The lower end of a knee damper needs closing, hinging and a spring seat in one place. Count upward from the axis of a 10 mm pin, which runs in a bush of 12 mm outside diameter, 15 mm long, held in this part. The cylinder starts at 17 mm with an M28 × 1 inside thread to 26 mm, then a 26 mm bore. A coil spring, 20.5 mm outside, stands from 16 mm up to a piston whose skirt rests at 57 mm and must be stopped at 47 mm. The fork round the pin is 15.4 mm wide, its floor 12 mm below the axis. The damper pushes 9.8 kN and pulls 8.25 kN, and the eye must be settable square to the cylinder, then locked by a 5 mm nut. 2,000 a year, in a wet shin.

All the functions lie on one axis, so the part is turned from 7075-T6 bar. The eye's flats are then milled, its bush seat bored, and the part anodised.

The eye is a 20 mm ball cut to 12.6 mm wide. It clears the fork's floor by 2 mm, and only the longer bush can touch the fork's sides. Beside the bush the wall is 4 mm in the middle and thins to 1.8 mm at the flats, about 41 mm² on each side: 8.25 kN over 2 × 41 mm² is about 100 MPa.

The M28 × 1 thread runs from 11 to 25 mm. That covers 8 mm of cylinder and the 5 mm lock nut. The cap is turned until the eye is square, and no shoulder has to meet the cylinder at the right angle.

Above the thread a 24 mm sleeve rises to 47 mm and stops the piston's skirt. Its 21 mm pocket guides the spring, and 10 mm of metal lies between pocket floor and bush.

The part in build123d (millimetres):

```python
"""End cap."""

from build123d import *

LOWER_EYE_R = 10
EYE_HALF = 6.3
LOWER_BUSH_D = 12
END_CAP_SHOULDER, SPRING_SEAT, SPRING_POCKET_R, ACCUMULATOR_STOP = 11, 16, 10.5, 47
END_CAP = ((0, -LOWER_EYE_R), (LOWER_EYE_R, 0, -LOWER_EYE_R), (LOWER_EYE_R, END_CAP_SHOULDER), (14, END_CAP_SHOULDER), (14, 24.3), (13.3, 25), (12, 25),
           (12, ACCUMULATOR_STOP - 0.3), (11.7, ACCUMULATOR_STOP), (SPRING_POCKET_R, ACCUMULATOR_STOP), (SPRING_POCKET_R, SPRING_SEAT), (0, SPRING_SEAT))


def half_section(points):
    """The section of a turned piece."""
    with BuildSketch(Plane.XZ, mode=Mode.PRIVATE) as section:
        with BuildLine():
            for a, b in zip(points, points[1:] + points[:1]):
                RadiusArc(a[:2], b[:2], b[2]) if len(b) > 2 else Line(a[:2], b[:2])
        make_face()
    return section.sketch


def block(xs, ys, zs):
    return Solid.make_box(abs(xs[1] - xs[0]), abs(ys[1] - ys[0]), abs(zs[1] - zs[0]), Plane((min(xs), min(ys), min(zs))))


def peg(at, way, d, length):
    return Solid.make_cylinder(d / 2, length, Plane(at, z_dir=way))


def hole(at, way, d, depth, sink=0):
    """A hole in the piece being built; sink is the diameter of a 90 degree countersink."""
    add(peg(at, way, d, depth), mode=Mode.SUBTRACT)
    if sink:
        add(Solid.make_cone(sink / 2, d / 2, (sink - d) / 2, Plane(at, z_dir=way)), mode=Mode.SUBTRACT)


def cut_eye(z, top, bush_d):
    """Two flats and the seat of a bush across a ball end."""
    for side in (1, -1):
        add(block((-15, 15), (side * EYE_HALF, side * 15), (z - 15, z + top)), mode=Mode.SUBTRACT)
    hole((0, -EYE_HALF, z), (0, 1, 0), bush_d, 2 * EYE_HALF, sink=bush_d + 0.6)


with BuildPart() as cap:
    revolve(half_section(END_CAP), Axis.Z)
    cut_eye(0, END_CAP_SHOULDER, LOWER_BUSH_D)

result = cap.part
```
